- Job: hold two upright plates apart and give screws a thread from both sides. One post lies behind a pair of link pivots, the other behind a pair of rubber buffers.
- Plates: 4.76 mm thick, inner faces 38.1 mm apart, each with a 6.6 mm hole on the post's axis.
- Screws: M6, one from each side, reaching 10.9 mm past the plate's inner face. Each clamps a steel sleeve against the plate's outer face.
- Load: up to 250 N across the sleeve, centred 9.3 mm outside the plate.
- Both screws are tightened with hand tools, with the plates already in place.
- Room: nothing else comes within 20 mm of the axis between the plates.
- Indoors, dry; four a year.

I cut this from 12.7 mm hexagon bar in 6061. The flats let a spanner hold the post between the plates while both screws are tightened.

The length is 38.1 mm, faced square on the lathe, because it sets the distance between the plates. One M6 thread runs right through. That is simpler than two blind ones at this length, and the two screws still end 16 mm apart. Each has 10.9 mm of thread, 1.8 diameters, which is enough in aluminium.

The wall round the thread is at least 3.3 mm. The side load makes 250 x 9.3 = 2.3 N m at the plate. The clamped sleeve passes it into plate and post over their faces, so the screw is not left to bend alone.

The model, in CadQuery:

```python
"""Jack post."""

from math import cos, radians
import cadquery as cq

HEX = 12.7
JACK_X = 19.05

length = 2 * JACK_X

result = (
    cq.Workplane("XY")
    .polygon(6, HEX / cos(radians(30)))
    .extrude(length)
    .faces(">Z")
    .workplane()
    .hole(6)
)
```
